Design the driven wheel of the second gear in a steering servo's reduction, with heights from its lower face. An 11-tooth pinion of module 0.3 (profile shift +0.4), 8.0 mm away, drives it at 42:11 with teeth from -0.25 to 1.55; above 1.55 a 5.5 mm pinion turns on that same axis, a wheel passes below at -0.25 and another above at 5.15. In its own middle stands a fixed boss, 6.2 mm across and 2.55 mm high, with a 3 mm bush up to 2.75, on which rests the steel 11-tooth pinion, also of module 0.3 and profile shift +0.4, that the wheel must turn; that pinion's lower end is cut down to 3.5 mm over its tooth tips, from 2.75 to 4.9. A knock on the steering brings 142 N·mm, it runs at up to 1,800 rpm in grease, and 5,000 are needed a year.

The teeth must run low and the pinion sits high, with a fixed boss between, so the wheel becomes a cup over the boss.

The toothed rim is 1.3 mm wide, which keeps 0.25 mm from the pinion that turns above it. 142 N·mm at 6.3 mm radius is only 23 N, so that width is ample. The cup is 8.8 mm across, 0.84 mm clear of the same pinion, and 4.9 mm high, 0.25 mm under the wheel above. Its 6.6 mm bore leaves 0.2 mm round the boss and a 1.1 mm wall.

A 2 mm roof holds the pinion. Its hole is broached to the pinion's tooth form: the tips are gripped with 0.01 mm, and the flanks, with 0.02 mm of play, take the torque. A countersink guides the pinion in.

I turn and hob it from 16MnCr5 and case-harden the teeth against wear. The cup is smaller than the 11.7 mm tooth root, so the hob runs past it freely.

The part in CadQuery (millimetres):

```python
"""Second wheel."""

import math
import cadquery as cq

lead_in = 0.2
deck_z = 15.5
bush_l = 1.7
bush_seat = 1.5
bush_proud = bush_l - bush_seat
pressure_angle = 20
small_pinion, middle_wheel = (0.3, 11, 0.4, 0.0), (0.3, 42, -0.23, 0.02)
small_stub_d = 3.5
stub_press = 0.01
stub_play = 0.02
first_w = 1.0
second_w = 1.3
cup_d, cup_bore_d, cup_roof = 8.8, 6.6, 2.0  # the wheel is a cup over the fixed boss
face_gap = 0.25  # between gears that pass over each other; the end play leaves 0.15 of it
first_pinion_w = second_w + 2 * face_gap
third_pinion_w = 3.6
first_z = deck_z + bush_proud
second_z = first_z + first_w + face_gap
third_z = first_z + first_w + first_pinion_w
third_wheel_z = third_z + third_pinion_w
cup_h = third_wheel_z - face_gap - second_z


def polar(r, degrees):
    return r * math.cos(math.radians(degrees)), r * math.sin(math.radians(degrees))


def tip_d(gear):
    module, teeth, shift, _ = gear
    return module * (teeth + 2 + 2 * shift)


def root_d(gear):
    module, teeth, shift, _ = gear
    return module * (teeth - 2.5 + 2 * shift)


def half_tooth(gear, r):
    """Half the angle that a tooth takes up at radius r."""
    module, teeth, shift, backlash = gear
    a = math.radians(pressure_angle)
    b = math.acos(min(1, module * teeth / 2 * math.cos(a) / r))
    return math.degrees((math.pi / 2 + 2 * shift * math.tan(a) - backlash / module) / teeth + math.tan(a) - a - math.tan(b) + b)


def toothed(gear):
    """An involute outline, with a tooth on +x."""
    module, teeth, _, _ = gear
    root, tip, pitch = root_d(gear) / 2, tip_d(gear) / 2, 360 / teeth
    foot = module * teeth / 2 * math.cos(math.radians(pressure_angle))
    middle = (foot + tip) / 2

    def at(r, side, k):
        return polar(r, k * pitch + side * half_tooth(gear, r))

    outline = cq.Workplane("XY").moveTo(*at(root, -1, 0))
    for k in range(teeth):
        outline = (
            outline.lineTo(*at(foot, -1, k))
            .threePointArc(at(middle, -1, k), at(tip, -1, k))
            .threePointArc(polar(tip, k * pitch), at(tip, 1, k))
            .threePointArc(at(middle, 1, k), at(foot, 1, k))
            .lineTo(*at(root, 1, k))
            .threePointArc(polar(root, (k + 0.5) * pitch), at(root, -1, k + 1))
        )
    return outline.close()


def stub_hole(gear, stub_d, depth):
    """Grips a pinion's stub teeth by their tips, and stays clear of their root fillets."""
    return (
        toothed((*gear[:3], -stub_play))
        .extrude(depth)
        .union(cq.Workplane("XY").circle(root_d(gear) / 2 + 0.3 * gear[0]).extrude(depth))
        .intersect(cq.Workplane("XY").circle((stub_d - stub_press) / 2).extrude(depth))
    )


def countersink(d, z, way):
    """A 90 degree lead-in on the axis, d across at height z, which narrows upward (1) or downward (-1)."""
    return (
        cq.Workplane("XZ")
        .polyline([(0, z), (d / 2, z), (0, z + way * d / 2)])
        .close()
        .revolve(360, (0, 0), (0, 1))
    )


cup = cq.Workplane("XY").circle(cup_d / 2).extrude(cup_h).faces(">Z").edges().chamfer(lead_in)

result = (
    toothed(middle_wheel)
    .extrude(second_w)
    .union(cup)
    .cut(cq.Workplane("XY").circle(cup_bore_d / 2).extrude(cup_h - cup_roof))
    .cut(stub_hole(small_pinion, small_stub_d, cup_h))
    .cut(countersink(small_stub_d + lead_in, cup_h, -1))
)
```
